- First rotor of a two-stage axial fan. It should move at least 28 l/s against about 200 Pa.
- Turns counter-clockwise, seen from the inlet, at 8,000 rpm. The motor takes 30 W.
- Fits over a bought motor's steel cup. Datum: the cup's closed end, which faces the inlet.
- Cup: 41.0 mm across at that end, widening 0.6° a side over 26.5 mm. Three 2.3 mm holes in the end, on an 11 mm radius. The end is 1.9 mm thick; the rim, with the magnets, is 4.8 mm wide.
- Duct: radius 38.4 mm at 3 mm behind the datum, narrowing to 38.1 mm at 25 mm; it flares toward the inlet.
- Fixed struts and motor mount begin 29.5 mm behind the datum; the inlet plane is 4 mm ahead.
- Air at 10 to 50 °C.
- It must run smoothly enough for small ball bearings, and unbalance must be correctable after fitting.
- 100,000 a year.

At 8,000 rpm the tips move at 31 m/s, so the blades must hold their shape close to the duct. PBT-GF30 is stiff enough and moulds in one shot. The tips run at 37.5 mm radius, with at least 0.6 mm to the duct.

Nine blades each cover 84% of their pitch. Seen along the axis they don't overlap, so the mould opens straight, without slides. Blade speed rises with radius, so the chord leans from about 30° off the axis at the hub to 45° at the tip.

The hub's wall is 2.0 to 2.3 mm thick and tapers with the cup. Six crush ribs grip the cup by 0.05 mm each and centre the wheel, while adhesive fills the 0.1 mm gap between them. Three 2 mm pegs enter the cup's holes and carry the drive if the bond lets go: 30 W / 838 rad/s is 0.036 N m, about 1 N a peg.

Four 2 mm pockets in the hub's end take balancing putty once the wheel is on its motor. They serve only for fine trim: a full one holds 6.3 mm³, or 13 mg at 2 g/cm³, and corrects 0.2 g mm, which the 28 g wheel reaches less than 0.01 mm off centre. Larger corrections go inside the skirt, which reaches 1 mm past the cup's rim. A bead 20 mm long, 2 mm wide and 1 mm high there weighs 80 mg and corrects about 1.5 g mm, or 0.05 mm off centre. It is laid with a bent needle through the 2 mm gap between skirt and motor mount.

The part in CadQuery (millimetres):

```python
"""Intake impeller. z points to the inlet; the datum, the cup's closed end, lies at z = CUP_TOP."""

import cadquery as cq
from math import radians, tan

STAGE = 42.5
DRAFT = 0.6
HUB_R, HUB_Z, HUB_TOP, TIP_R = 23.2, 11, 40.5, 37.5
BALANCE_R, BALANCE_D, BALANCE_ANGLE, GATE_D = 16.6, 2, 25, 1.8
BLADES, HAND = 9, 1
SECTIONS = ((20, 13.5, 37), (30, 14, 38), (39, 15, 37))  # radius, low, high
CAMBER, EDGE, DEPTH = 2.2, 1.6, 3.2
BLADE_SHARE = 0.84  # of the pitch
CUP_D = 41
CUP_TOP = 38.5
DRIVE_R, DRIVE_D, BOND = 11, 2, 0.1  # the impeller's pegs in the rotor's cup, and its bond line
RIBS, RIB_W, RIB_GRIP = 6, 0.8, 0.05  # crush ribs centre it on the cup
SLOPE = tan(radians(DRAFT))


def turned(profile):
    """A profile of (radius, height) turned about z."""
    return cq.Workplane("XZ").polyline(profile).close().revolve(360, (0, 0, 0), (0, 1, 0))


def blade_lines():
    """For each section of a blade along +x: its radius, and trailing edge, middle and leading edge of its camber line as (y, z)."""
    half = HAND * tan(radians(180 / BLADES * BLADE_SHARE))
    return [(r, [(-r * half, low), (0, (low + high) / 2 + CAMBER), (r * half, high)]) for r, low, high in SECTIONS]


def blade_shadow():
    """The room under a blade's camber line, which the mould's core fills."""
    wires = []
    for r, (trailing, middle, leading) in blade_lines():
        a, b = (tuple(m + (e - m) * 1.04 for m, e in zip(middle, end)) for end in (trailing, leading))
        section = (
            cq.Workplane("YZ", origin=(r, 0, 0))
            .spline([a, middle, b])
            .lineTo(b[0] + 0.4 * HAND, HUB_Z - 1)
            .lineTo(a[0], HUB_Z - 1)
            .close()
        )
        wires.append(section.val())
    return cq.Workplane(obj=cq.Solid.makeLoft(wires))


lean, seat = 2 * (HUB_TOP - HUB_Z) * SLOPE, CUP_D / 2 + BOND

wires = []
for r, line in blade_lines():
    upper, lower = ([(y, z + s * depth / 2) for (y, z), depth in zip(line, (EDGE, DEPTH, EDGE))] for s in (1, -1))
    section = (
        cq.Workplane("YZ", origin=(r, 0, 0))
        .spline(upper)
        .lineTo(*lower[2])
        .spline(lower[::-1])
        .close()
    )
    wires.append(section.val())
blade = cq.Workplane(obj=cq.Solid.makeLoft(wires)).intersect(cq.Workplane("XY").circle(TIP_R).extrude(STAGE))

# under each blade the hub's draft runs the other way
land = turned(
    [(0, HUB_Z), (HUB_R + 0.1, HUB_Z), (HUB_R + 0.1 + lean, HUB_TOP), (0, HUB_TOP)]
).intersect(blade_shadow())
blade = blade.union(land)

crest = CUP_D / 2 - RIB_GRIP
rib = (
    cq.Workplane("XZ")
    .polyline([
        (crest, CUP_TOP),
        (crest + (CUP_TOP - HUB_Z - 3) * SLOPE, HUB_Z + 3),
        (seat + 0.6, HUB_Z + 1),
        (seat + 0.6, CUP_TOP),
    ])
    .close()
    .extrude(RIB_W / 2, both=True)
)

wheel = turned([(0, HUB_Z), (HUB_R, HUB_Z), (HUB_R - lean, HUB_TOP), (0, HUB_TOP)]).edges(">Z").fillet(1.4)
for i in range(BLADES):
    wheel = wheel.union(blade.rotate((0, 0, 0), (0, 0, 1), 360 / BLADES * i))

# tapered like the rotor's cup
wheel = wheel.cut(turned([(0, HUB_Z), (seat + (CUP_TOP - HUB_Z) * SLOPE, HUB_Z), (seat, CUP_TOP), (0, CUP_TOP)]))
for i in range(RIBS):
    wheel = wheel.union(rib.rotate((0, 0, 0), (0, 0, 1), 360 / RIBS * i))

pegs = (
    cq.Workplane("XY", origin=(0, 0, CUP_TOP - 1.5))
    .polarArray(DRIVE_R, 0, 360, 3)
    .circle(DRIVE_D / 2)
    .extrude(3)
)
# pockets for balancing putty
pockets = (
    cq.Workplane("XY")
    .polarArray(BALANCE_R, BALANCE_ANGLE, 360, 4)
    .circle(BALANCE_D / 2)
    .extrude(STAGE)
)
# the balancer's zero mark
mark = (
    cq.Workplane("XY", origin=(0, 0, HUB_TOP))
    .polarArray(BALANCE_R, BALANCE_ANGLE - 45, 360, 1)
    .slot2D(3.2, 1.4)
    .extrude(-0.2)
)
gate = turned([
    (GATE_D / 2, HUB_TOP),
    (GATE_D / 2, HUB_TOP - 0.3),
    (GATE_D / 2 + 0.8, HUB_TOP - 0.3),
    (GATE_D / 2 + 1, HUB_TOP),
])

result = wheel.union(pegs).cut(pockets).cut(mark).cut(gate)
```
